Front and centre on a robotic mower is a bumper that slides back when it touches something. This is its visible middle section. Coordinates in mm: x from the front axle, negative forward; y from the centreline; z from the ground.

It sits on a sliding carrier plate, top face z 101, 3 thick, with 3.3 holes at (-214, ±48). The plate's front edge is at x -233 as far as y ±36, and runs back to x -223 at y ±78. Side sections start at y ±79, where their front is at x -230 and their top at z 112. The mower's fixed shell hangs above: its edge is at z 114, with a notch up to z 123 between y ±67 that slopes back down by y ±77. The shell's nose reaches x -226. The whole bumper moves back up to 10, and must still lead the shell then. A full-speed hit on a post can reach 700 N. Sun, rain and stones; 30,000 a year.

A part that is there to be hit should give and spring back, so it is polypropylene, injection moulded in its own colour with a 2.5 mm wall.

It is a cap, open below and at both ends, and behind too except at the raised centre. The front stands at x -241 on the centreline, about 15 mm ahead of the shell, so some 5 mm remain after the full 10 mm stroke. At the sides the lower ledge meets the neighbouring sections at z 112. The centre rises into the shell's notch to z 121.5 and leaves 1.5 mm above it, with sloping cheeks that follow the notch.

Two posts, 6.6 mm at the root, reach down to the carrier and take 2.9 mm thread-forming screws from below, so none show. The ends taper 0.6 degrees, and the inner face and open back lean so that the mould's halves can shut there.

The two posts, 18 mm long, can't take the 700 N hit alone: even with both ends held stiffly, 350 N x 18 mm / 2 = 3150 N mm bends each at some 110 MPa, and polypropylene yields near 30. The carrier plate has to take it, but its edge lies 3 to 5 mm behind the front wall. So 39 upright ribs behind the wall, 4 mm apart, reach back to 0.2 mm ahead of that edge, and wall and ribs go down to z 98 to cover the plate's full thickness. The wall slopes back as it rises, so an upright post meets it first at that height. The section is pushed back against the plate before its screws are tightened; the 3.3 holes leave 0.2 mm for that.

At the plate each rib is 1.2 mm thick. Seven of them, behind 25 mm of wall, carry the hit at 700 N / (7 x 1.2 mm x 3 mm) = 28 MPa, and shorten by 0.1 mm. Even if the whole gap is left, the posts then give 0.3 mm, which with a modulus of 1400 MPa bends them at 3 x 1400 x 6.6 x 0.3 / 18² = 26 MPa. A thin stake or a round post presses on fewer ribs at first, and can dent the face there. The ribs are nowhere thicker than 1.5 mm, 60% of the wall, so that they hardly show in front, and they taper downward to leave the mould with the posts.

CAD program (CadQuery, mm):

```python
"""Bumper middle."""

import math
import cadquery as cq

DRAFT = 1
PILOT_3 = 2.3
BOSS_3 = 6.4


def tan(degrees):
    return math.tan(math.radians(degrees))


def rect(x0, x1, y0, y1):
    return [(x0, y0), (x1, y0), (x1, y1), (x0, y1)]


NOTCH_Y, NOTCH_Z = 72, 123  # over the middle of the bumper
BUMPER = [(-242, 0), (-239, 40), (-230, 79), (-211, 135), (-187, 188), (-165, 224)]  # the front, in plan
BUMPER_END = [(-150, 236), (-128, 238)]
BUMPER_BACK = [(-128, 200), (-150, 172), (-180, 79)]
BUMPER_TOP = 112
BUMPER_SEAM = 79
BUMPER_WALL = 2.5
BUMPER_LOW = [(-260, 98), (-229, 98), (-170, 86), (-120, 83)]  # (x, z) of its lower edge; level in front, where the wall leans on the carrier
BUMPER_ROOF = NOTCH_Z - 1.5
BUMPER_SCREWS = [(-214, -48), (-214, 48)]
CARRIER_Z = 98
CARRIER_T = 3
CARRIER_FRONT = [(-233, 36), (-223, 78), (-200, 78)]  # half of the plate's front, in plan
WALL_RIBS, RIB_T, RIB_GAP = range(-76, 77, 4), 1.5, 0.2  # behind the front wall: their y, thickness at the top, and distance from the carrier's edge


def outline(corners, z, inset=0):
    """A polygon at height z, drawn in by inset; its corners run counterclockwise."""
    p = [cq.Vector(x, y, z) for x, y in corners]
    points = []
    for a, b, c in zip(p[-1:] + p[:-1], p, p[1:] + p[:1]):
        u, v = (b - a).normalized(), (c - b).normalized()
        m, n = cq.Vector(-u.y, u.x, 0), cq.Vector(-v.y, v.x, 0)
        points.append(b + (m + n) * (inset / (1 + m.dot(n))))
    return cq.Wire.makePolygon(points, close=True)


def ruled(*wires):
    return cq.Solid.makeLoft(list(wires), True)


def block(corners, z0, z1, inset=0, draft=DRAFT):
    """A drafted prism that narrows from z0 to z1."""
    return ruled(outline(corners, z0, inset), outline(corners, z1, inset + abs(z1 - z0) * tan(draft)))


def post(x, y, d, z0, z1, draft=0.7):
    """A drafted round boss or core pin, d across at z0."""
    h = abs(z1 - z0)
    return cq.Solid.makeCone(d / 2, d / 2 - h * tan(draft), h, cq.Vector(x, y, z0), cq.Vector(0, 0, (z1 - z0) / h))


def pilot(x, y, d, z0, z1):
    """The cored hole of a thread-forming screw, open at z0."""
    return post(x, y, d + abs(z1 - z0) * tan(0.55), z0, z1, 0.55)


def drawn_in(points, depth):
    """A crease moved inward in plan; the points run clockwise as seen from above."""
    out = []
    for k, (x, y) in enumerate(points):
        (x0, y0), (x1, y1) = points[max(k - 1, 0)], points[min(k + 1, len(points) - 1)]
        length = math.hypot(x1 - x0, y1 - y0)
        out.append((x + (y1 - y0) / length * depth, y - (x1 - x0) / length * depth))
    return out


def bumper_plan(inset, z, back=0):
    front = drawn_in([*((x, -y) for x, y in BUMPER[:0:-1]), *BUMPER], inset)
    shifts = [(inset / 3, -inset), (-back, -inset), (-back, 0), (-back, 0), (-back, 0)]
    rest = [(x + dx, y + dy) for (x, y), (dx, dy) in zip(BUMPER_END + BUMPER_BACK, shifts)]
    return (
        cq.Workplane("XY", origin=(0, 0, z))
        .spline(front, parameters=[k / (len(front) - 1) for k in range(len(front))])
        .polyline([*rest, *((x, -y) for x, y in rest[::-1])], includeCurrent=True)
        .close()
        .val()
    )


def under_bumper():
    profile = [*BUMPER_LOW, (-90, 83), (-90, 40), (-280, 40), (-280, 103)]
    return cq.Workplane("XZ").polyline(profile).close().extrude(280, both=True)


def bumper_body(depth):
    body = ruled(
        bumper_plan(depth * 0.85, 78 - depth, -depth),
        bumper_plan(depth * 1.25 + 0.8, BUMPER_TOP - 5 - depth / 2, 2 - depth),
        bumper_plan(depth * 0.6 + 6, BUMPER_TOP - depth, 2.4 - depth),
    )  # the inner face and the open back lean, where the mould's halves shut
    raised = ruled(
        bumper_plan(depth + 2.5, BUMPER_TOP - 8, 3 + depth),
        bumper_plan(depth + 5.5, BUMPER_TOP + 3 - depth / 2, 3.5 + depth),
        bumper_plan(depth * 0.6 + 13, BUMPER_ROOF - depth, 4 + depth),
    )
    cheek = [(NOTCH_Y + 9 - depth * 1.4, 106), (NOTCH_Y - 10.2 - depth * 1.4, NOTCH_Z)]
    cheeks = (
        cq.Workplane("YZ", origin=(-260, 0, 0))
        .polyline([*cheek, *((-y, z) for y, z in cheek[::-1])])
        .close()
        .extrude(90)
    )
    return cq.Workplane(obj=body).union(cq.Workplane(obj=raised).intersect(cheeks))


def bumper_span():
    return block(rect(-260, -110, -BUMPER_SEAM, BUMPER_SEAM), 70, 130, draft=0.6)


def wall_ribs():
    """Upright ribs that pass a hit from the front wall to the carrier's edge."""
    low, plate = CARRIER_Z - 2, [*((x, -y) for x, y in CARRIER_FRONT), *CARRIER_FRONT[::-1]]
    ribs = [block(rect(-250, -210, y - RIB_T / 2, y + RIB_T / 2), BUMPER_TOP + 3, low, draft=0.5) for y in WALL_RIBS]
    return cq.Workplane(obj=cq.Compound.makeCompound(ribs)).cut(
        cq.Workplane(obj=block(plate, low - 1, BUMPER_TOP + 4, -RIB_GAP - 3 * tan(DRAFT)))  # leans like the plate's edge
    )


foot, roof = CARRIER_Z + CARRIER_T, BUMPER_ROOF
room = bumper_body(BUMPER_WALL).cut(wall_ribs())
section = (
    bumper_body(0)
    .intersect(cq.Workplane(obj=bumper_span()))
    .cut(room)
    .cut(under_bumper())
)
for x, y in BUMPER_SCREWS:
    section = section.union(cq.Workplane(obj=post(x, y, BOSS_3 + 0.2, roof - 1, foot)))
for x, y in BUMPER_SCREWS:
    section = section.cut(cq.Workplane(obj=pilot(x, y, PILOT_3, foot, roof - BUMPER_WALL)))

result = section
```
